- Job: under the moving carriage of a robot's floor track, strike a rubber buffer at each end of the travel.
- Datum: the carriage's flat underside, on the track's centre line. The plate is 31 mm thick and has two 13.5 mm holes, 22 mm either side of that line, counterbored 16 mm deep from above.
- The buffers are 100 mm across. Their axis runs 52 mm below the datum, and their faces stand 1,590 mm apart.
- The carriage must travel 1,500 mm between first contacts.
- The bed's cross tubes pass 107 mm below the datum.
- Load: 1.8 t at 0.7 m/s, or 440 J; take 25 kN at the buffer's axis.
- Dusty workshop; 100 a year.

The travel fixes the length: 1,590 − 1,500 = 90 mm between the two striking faces. A solid block does the job without welding, so I saw it from bright S235 flat bar and drill and tap it in a jig.

It is 90 mm high. That reaches 38 mm past the buffer's axis and still clears the cross tubes by 17 mm. At 80 mm wide, it covers most of the buffer.

Two M12 threads, 24 mm deep, meet the carriage's holes. A hit makes 25 kN × 52 mm = 1.3 kN m, which tips the block about its edge, 45 mm from the screws. They share 29 kN, about 14 kN each, which an M12 screw bears easily.

CAD program (build123d, mm):

```python
"""Stop dog."""

from typing import NamedTuple
from build123d import *

class Holes(NamedTuple):
    """Like holes, drilled into a face from outside."""
    at: Plane
    spots: list
    d: float
    depth: float
    kind: str = "through"  # or tapped, tapped through, reamed, reamed through, blind, countersunk, countersunk blind, spotface
    sink: tuple = None  # counterbore: diameter, depth
    pitch: float = None  # of a fine thread


class Seat(NamedTuple):
    """A round machined face or bore: from `stock` over the plane to `depth` under it, round a raw hole of `rough`."""
    at: Plane
    d: float
    depth: float
    rough: float = 0
    stock: float = 0
    lead: float = 0  # a bore that fits has a lead-in chamfer


PITCH = {3: 0.5, 4: 0.7, 5: 0.8, 6: 1, 8: 1.25, 10: 1.5, 12: 1.75, 16: 2, 20: 2.5, 24: 3}
STOP_T = 90
STOP_W = 80
STOP_H = 90
CUT = Mode.SUBTRACT
DOWN = (Align.CENTER, Align.CENTER, Align.MAX)


def outline(corners, at=Plane.XY):
    """A sketch through corners (x, y) or (x, y, radius)."""
    with BuildSketch(at) as sketch:
        with BuildLine():
            Polyline(*[c[:2] for c in corners], close=True)
        make_face()
        for x, y, radius in (c for c in corners if len(c) > 2):
            fillet(sketch.vertices().sort_by_distance((x, y, 0))[0], radius)
    return sketch.sketch


def turned(profile, at=Plane.XY, mode=Mode.ADD):
    """Revolves corners (radius, height) about the plane's normal."""
    revolve(outline(profile, Plane(at.origin, x_dir=at.x_dir, z_dir=-at.y_dir)), Axis(at.origin, at.z_dir), mode=mode)


def solid(outside):
    return [(0, outside[0][1]), *outside, (0, outside[-1][1])]


def tap_drill(m):
    return round(m - PITCH[m] + 0.01, 1)


def machine(*features):
    """Cuts seats and holes."""
    for f in features:
        r = f.d / 2
        if isinstance(f, Seat):
            mouth = [(r, -f.lead), (r + f.lead, 0)] if f.lead else [(r, f.stock)]
            turned(solid([(r, -f.depth), *mouth]), f.at, CUT)
            continue
        profile = [(r, -f.depth), (r, 0)]
        if f.kind == "tapped":
            profile = [(tap_drill(f.d) / 2, -f.depth - 2 * PITCH[f.d]), (tap_drill(f.d) / 2, -f.depth), *profile]
        if "countersunk" in f.kind:
            profile[-1:] = [(r, r - f.sink[0] / 2), (f.sink[0] / 2, 0)]
        elif f.sink:
            profile[-1:] = [(r, -f.sink[1]), (f.sink[0] / 2, -f.sink[1]), (f.sink[0] / 2, 0)]
        hole = revolve(outline(solid(profile), Plane.XZ), Axis.Z, mode=Mode.PRIVATE)
        with Locations(*[f.at.location * Pos(x, y) for x, y in f.spots]):
            add(hole, mode=CUT)


def flat_bar(length, width, height, *holes):
    """A sawn bar whose top face lies on z = 0."""
    with BuildPart() as bar:
        Box(length, width, height, align=DOWN)
        machine(*holes)
    return bar.part


DOG_HOLES = Holes(Plane.XY, [(0, -22), (0, 22)], 12, 24, "tapped")

result = flat_bar(STOP_T, STOP_W, STOP_H, DOG_HOLES)
```
